- Hinge between a wheel's upright and its suspension arm on an outdoor buggy.
- Datum: middle of the hinge, on its axis.
- The upright's lug reaches 12 mm each way. The arm's two ears run from 12.3 to 22 mm on each side. Both are nylon and can be bored to suit.
- Load: up to 290 N across the axis in a bump of four times the wheel's resting load. Thrust along the axis passes between lug and ears, not through this part.
- It swings through a few tens of degrees, always wet and gritty, without grease.
- It must come out by hand tools at one end. Inside the wheel there is room to 30 mm from the middle.
- 80 a year.

Bending sets the diameter. Taking the load at the middle of each ear and of each half of the lug, the moment is 145 N x 11.2 mm = 1.62 N m. At 5 mm that gives about 132 MPa, and stainless 303 yields at around 190 when soft. A 4 mm pin would see 260 MPa and could bend. Pressure on the nylon is about 3 MPa at most, which suits a dry hinge.

Stainless doesn't rust into its bores, and 303 cuts freely. Bright bar is already round and smooth to size, so the pin is a sawn length, chamfered and grooved; nothing is turned along its running surface.

No thrust reaches it, so it only has to be kept from wandering out. A groove at each end, 4 mm in diameter and 0.75 wide, takes a standard E-clip just outside the ear, 22.1 mm from the middle. About 1.5 mm of pin stays beyond each groove to back the clip. The whole is 48.8 mm long, and removing one clip frees it.

The model, in CadQuery:

```python
"""Hub pin."""

import cadquery as cq

FORK_HALF_W = 22
CLIP_AT, CLIP_GROOVE = FORK_HALF_W + 0.1, 0.75  # for E-clips DIN 6799 4


def turn(points):
    """Revolves a profile of (diameter, z) about the z axis."""
    return (
        cq.Workplane("XZ")
        .polyline([(d / 2, z) for d, z in points])
        .close()
        .revolve(360, (0, 0, 0), (0, 1, 0))
    )


end = [(5, CLIP_AT), (4, CLIP_AT), (4, CLIP_AT + CLIP_GROOVE), (5, CLIP_AT + CLIP_GROOVE), (5, CLIP_AT + 2), (4.4, CLIP_AT + 2.3), (0, CLIP_AT + 2.3)]
pin = turn([(d, -z) for d, z in reversed(end)] + end)

result = pin
```
